Coolant splashes a timer box that holds 230 V electrics. This part seals the joint between the box and its lid, to IP54. Sizes are in plan, from the box's centre.

1. The box has an upright lip, 104.8 x 101.8 mm outside and 1.4 mm wide. At the front left and back right corners it widens into posts about 10 mm square.
2. The lid has a rebate of 105.1 x 102.1 mm with 3 mm corner radii. Along the sides its floor is only 1.6 mm wide.
3. Lid and box meet hard, which leaves 1.4 mm between lip and rebate floor.
4. An M4 screw passes through each post, at (-47.5, -46) and (47.5, 46) mm. No water may creep in along it.
5. The seal stays in the lid when that is taken off.
6. It meets coolant and mineral oil at 10 to 40 C.
7. 4,000 are needed a year.

Foam seals here with little force, so two screws in opposite corners can close the lid. I choose closed-cell nitrile, which takes up no water and withstands oil. At 2 mm thick it is squeezed to 1.4 mm, or 30%, and the hard contact of lid and box keeps it from being crushed further.

It is die cut as one closed frame, because a strip laid round the rebate would have a joint that could leak. The outline of 105 x 102 mm fits the rebate with hardly any play, so the rebate places it, and an adhesive face holds it in the lid.

The sides are 3 mm wide although the rebate floor has only 1.6 mm. A narrower web would be hard to cut and would stretch in handling; the surplus simply hangs inside the box.

Two corners widen to 10 mm pads that cover the posts. Their holes are 3.8 mm, smaller than the M4 screws, so the foam closes round each thread.

The part in build123d (millimetres):

```python
"""Lid gasket."""

from build123d import *

BOX_L = 108
BOX_W = 105
BOX_R = 4
BOX_WALL = 3
LIP_W = 1.4
FOAM_T = 2
FOAM_W = 3
LID_SCREWS = [(s * (BOX_L / 2 - 6.5), s * (BOX_W / 2 - 6.5)) for s in (-1, 1)]
POST_R = 5
LIP_IN = BOX_WALL - LIP_W

x, y, pad = BOX_L / 2 - LIP_IN + 0.1, BOX_W / 2 - LIP_IN + 0.1, 2 * POST_R
half = [(FOAM_W - x, y - FOAM_W), (x - pad, y - FOAM_W), (x - pad, y - pad), (x - FOAM_W, y - pad)]
with BuildPart() as gasket:
    with BuildSketch():
        RectangleRounded(2 * x, 2 * y, BOX_R - 1)
        Polygon(*half, *[(-a, -b) for a, b in half], align=None, mode=Mode.SUBTRACT)
        with Locations(*LID_SCREWS):  # the foam closes round the screws
            Circle(1.9, mode=Mode.SUBTRACT)
    extrude(amount=FOAM_T)

result = gasket.part
```
